Behind the base of a robot arm sits a connector box, 240 mm wide, and this part closes its rear and its underside. Measured from the middle of the box's lower rear edge, the base's face is 100 mm ahead, the lid's underside 108 mm up, and the box's rear flanges take M4 screws 109 mm to either side at 20 and 90 mm up. It carries a heavy connector (body 106 by 33 mm, M4 screws at 130 by 32, centre 32 mm up) and a round air coupling (body 23.6 mm, two M4 screws 40 mm apart on a level line, centre 84 mm up), both plugged by hand in oil mist; it needs its own earth connection, and ten are made a year.

Rear and underside are two flat faces that meet at one edge, so one sheet with a single fold makes both and leaves no seam between them. I use 2 mm DC01, laser cut, folded to a 2 mm inside radius, tumbled and powder-coated.

The floor stops 0.5 mm short of the base. The connector's opening is 108 by 35 mm, 1 mm clear all round, and the coupling's is 24 mm.

An M4 thread cut in 2 mm of sheet would have fewer than three turns. The six screws of the connector and coupling therefore go into self-clinching nuts, pressed into 5.4 mm holes. Four plain 4.5 mm holes take the screws into the box's flanges.

A 5.5 mm hole beside the coupling takes the earth screw. The metal round it is masked during coating, so that the terminal sits on bare steel.

The model, in build123d:

```python
"""Connector hood.

The origin lies 285 mm ahead of the middle of the box's lower rear edge and 30 mm below it; y points to the rear and z up.
"""

import math
from typing import NamedTuple
from build123d import *

SHEET, BEND_R = 2, 2
CLINCH_HOLE = 5.4  # self-clinching nut M4
PITCH = {3: 0.5, 4: 0.7, 5: 0.8, 6: 1, 8: 1.25, 10: 1.5, 12: 1.75, 14: 2, 16: 2, 20: 1.5}  # coarse threads, but M20 is fine
TAP_DRILL = {3: 2.5, 4: 3.3, 5: 4.2, 6: 5, 8: 6.8, 10: 8.5, 12: 10.2, 14: 12, 16: 14, 20: 18.5}
CLEARANCE = {3: 3.4, 4: 4.5, 5: 5.5, 6: 6.6, 8: 9, 10: 11, 12: 13.5, 14: 15.5, 16: 18}
COUNTERBORE = {3: 6, 4: 7.5, 5: 10, 6: 11, 8: 15, 10: 18, 12: 20, 14: 24, 16: 26}
DRILL_POINT = 140
FOOT = 370
BOX_W = 240
BOX_LOW = 30
BOX_TOP = 140
BOX_BACK = 285
CONNECTOR_Z = 62
CONNECTOR_CUT = (108, 35)
CONNECTOR_SCREWS = (130, 32)
AIR_PORT_Z = 114
AIR_PORT = 24
AIR_PORT_SCREWS = 40
HOOD_EARTH = (-86, 108)
X, Y, Z = Vector(1, 0, 0), Vector(0, 1, 0), Vector(0, 0, 1)


def polar(r, angle):
    return r * math.cos(math.radians(angle)), r * math.sin(math.radians(angle))


def bolts(pcd, count, start=0):
    return [polar(pcd / 2, start + 360 * k / count) for k in range(count)]


def grid(across, high):
    return [(a * across / 2, b * high / 2) for a, b in ((1, 1), (-1, 1), (-1, -1), (1, -1))]


def rect(u0, u1, v0, v1, r=0):
    return [(u0, v0, r), (u1, v0, r), (u1, v1, r), (u0, v1, r)]


def roundings(corners):
    """Start, middle and end of the arc at each corner (u, v, radius) of a closed outline."""
    points, arcs = [Vector(*c[:2]) for c in corners], []
    for k, (point, corner) in enumerate(zip(points, corners)):
        r = corner[2] if len(corner) > 2 else 0
        a, b = (points[k - 1] - point).normalized(), (points[(k + 1) % len(points)] - point).normalized()
        half = math.radians(a.get_angle(b)) / 2
        arcs.append((point + a * (r / math.tan(half)), point + (a + b).normalized() * (r / math.sin(half) - r), point + b * (r / math.tan(half))) if r else (point,) * 3)
    return arcs


def outline(corners):
    """The sketch of a closed outline with rounded corners."""
    arcs = roundings(corners)
    with BuildSketch() as sketch:
        with BuildLine():
            for (start, middle, end), following in zip(arcs, arcs[1:] + arcs[:1]):
                if (end - start).length > 1e-6:
                    ThreePointArc(start, middle, end)
                if (following[0] - end).length > 1e-6:
                    Line(end, following[0])
        make_face()
    return sketch.sketch


def prism(sketch, plane, start, end, taper=0, mode=Mode.ADD, end_r=0):
    """Extrudes a sketch from one offset of a plane to another; with a taper it narrows on the way, and end_r rounds its far end."""
    face = sketch.face()
    block = extrude(face if face.normal_at().Z > 0 else -face, abs(end - start), taper=taper, mode=Mode.PRIVATE).solid()
    if end_r:
        block = block.fillet(end_r, max(block.faces(), key=lambda side: abs(side.center().Z)).edges())
    add(plane.offset(start) * (block if block.center().Z * (end - start) > 0 else block.mirror(Plane.XY)), mode=mode)


class Holes(NamedTuple):
    """Equal holes. kind: drill, tap, ream or bore; out points out of their mouths; sink is a counterbore's depth, or -1 for a countersink."""
    kind: str
    spots: list
    out: Vector
    d: float
    depth: float
    through: bool = False
    screw: int = 0
    sink: float = 0
    lead: float = 0

    def drilled(self):
        """Depth of the drill's full diameter."""
        return self.depth if self.through else self.depth + {"tap": 2.5 * PITCH.get(self.screw, 0), "ream": 1}.get(self.kind, 0)

    def drill_d(self):
        return TAP_DRILL[self.screw] if self.kind == "tap" else self.d - 0.2 * (self.kind == "ream")

    def profile(self):
        r, core = self.d / 2, self.drill_d() / 2
        if self.sink < 0:  # ISO 10642
            mouth = [(1.12 * self.screw + 1.2, 1.2), (r, r - 1.12 * self.screw)]
        elif self.sink:
            mouth = [(COUNTERBORE[self.screw] / 2, 0), (COUNTERBORE[self.screw] / 2, -self.sink), (r, -self.sink)]
        else:
            mouth = [(r + self.lead, 0), (r, -self.lead)] if self.lead else [(r, 0)]
        pointed = not self.through and self.kind != "bore"
        shank = [(core, -self.depth), (core, -self.drilled())] if pointed and core < r else []
        return [(0, mouth[0][1]), *mouth, (r, -self.depth), *shank, (0, -self.drilled() - pointed * core / math.tan(math.radians(DRILL_POINT / 2)))]

    def mouths(self, down=0):
        return [Plane(Vector(spot) - self.out * down, z_dir=self.out).location for spot in self.spots]

    def placed(self, frame):
        """The same holes in the coordinates of the piece that they are mounted on."""
        return self._replace(spots=[(frame * Pos(Vector(spot))).position for spot in self.spots], out=(frame * Pos(self.out)).position - frame.position)

    def tapped(self, depth, gap=0, through=False):
        """The threads that these clearance holes' screws go into."""
        return tapped([Vector(spot) - self.out * (self.depth + gap) for spot in self.spots], self.out, self.screw, depth, through)

    def clinched(self):
        """The holes in the sheet underneath, for these screws' self-clinching nuts."""
        return self.tapped(SHEET, through=True)._replace(kind="drill", d=CLINCH_HOLE)

    def threads(self):
        return [{"male": False, "d": self.screw, "pitch": PITCH[self.screw], "from": list(Vector(spot)), "to": list(Vector(spot) - self.out * self.depth)} for spot in self.spots]


def clear(spots, out, screw, depth, sink=0):
    return Holes("drill", spots, out, CLEARANCE[screw], depth, True, screw, sink)


def tapped(spots, out, screw, depth, through=False):
    return Holes("tap", spots, out, screw, depth, through, screw)


class Pocket(NamedTuple):
    """What a cutter clears between two offsets of a plane. An open one is a face, which the cutter runs off all round."""
    plane: Plane
    corners: list
    top: float
    floor: float
    open: bool = False


def machine(*features):
    for feature in features:
        if isinstance(feature, Pocket):
            prism(outline(feature.corners), feature.plane, feature.top, feature.floor, mode=Mode.SUBTRACT)
        else:
            cutter = revolve(Plane.XZ * outline(feature.profile()), Axis.Z, mode=Mode.PRIVATE)
            with Locations(*feature.mouths()):
                add(cutter, mode=Mode.SUBTRACT)


def level(spots, z):
    return [(u, v, z) for u, v in spots]


def endways(spots, y, x=0, z=0):
    return [(x + u, y, z + v) for u, v in spots]


def frame(origin, z_dir, x_dir):
    return Plane(origin, x_dir=x_dir, z_dir=z_dir).location


BOX_MID = (BOX_LOW + BOX_TOP) / 2
HOOD_EARTH_HOLE = clear(endways([HOOD_EARTH], BOX_BACK), Y, 5, SHEET)
HOOD_HOLES = clear(endways(grid(BOX_W - 22, 70), BOX_BACK, z=BOX_MID), Y, 4, SHEET)
CONNECTOR_ON_HOOD, AIR_PORT_ON_HOOD = (frame((0, BOX_BACK, z), Y, X) for z in (CONNECTOR_Z, AIR_PORT_Z))
CONNECTOR_HOLES = clear(level(grid(*CONNECTOR_SCREWS), 4), Z, 4, 4)
AIR_PORT_HOLES = clear(level(bolts(AIR_PORT_SCREWS, 2), 4), Z, 4, 4)


def folded(corners):
    """The section of sheet that is folded square along a line of outer corners, turning left."""
    points = [Vector(*c) for c in corners]
    inward = [Z.cross((b - a).normalized()) * SHEET for a, b in zip(points, points[1:])]
    inner = [points[0] + inward[0], *(p + a + b for p, a, b in zip(points[1:], inward, inward[1:])), points[-1] + inward[-1]]
    side = lambda line, r: [(p.X, p.Y, r if 0 < k < len(line) - 1 else 0) for k, p in enumerate(line)]
    return outline(side(points, BEND_R + SHEET) + side(inner, BEND_R)[::-1])


BOX_SIDE, BOX_END = (BOX_LOW + SHEET, BOX_TOP - SHEET), BOX_BACK - SHEET
HOOD_NUTS = [holes.placed(place).clinched() for holes, place in ((CONNECTOR_HOLES, CONNECTOR_ON_HOOD), (AIR_PORT_HOLES, AIR_PORT_ON_HOOD))]
HOOD_CUT_OUTS = [rect(-CONNECTOR_CUT[0] / 2, CONNECTOR_CUT[0] / 2, CONNECTOR_Z - CONNECTOR_CUT[1] / 2, CONNECTOR_Z + CONNECTOR_CUT[1] / 2, 2),
                 rect(-AIR_PORT / 2, AIR_PORT / 2, AIR_PORT_Z - AIR_PORT / 2, AIR_PORT_Z + AIR_PORT / 2, AIR_PORT / 2)]
HOOD_START = FOOT / 2 + 0.5

with BuildPart() as hood:
    prism(folded([(HOOD_START, BOX_LOW), (BOX_BACK, BOX_LOW), (BOX_BACK, BOX_SIDE[1])]), Plane.YZ, -BOX_W / 2, BOX_W / 2)
    machine(*(Pocket(Plane.XZ, corners, -BOX_BACK, -BOX_END) for corners in HOOD_CUT_OUTS), HOOD_HOLES, HOOD_EARTH_HOLE, *HOOD_NUTS)

result = hood.part
```
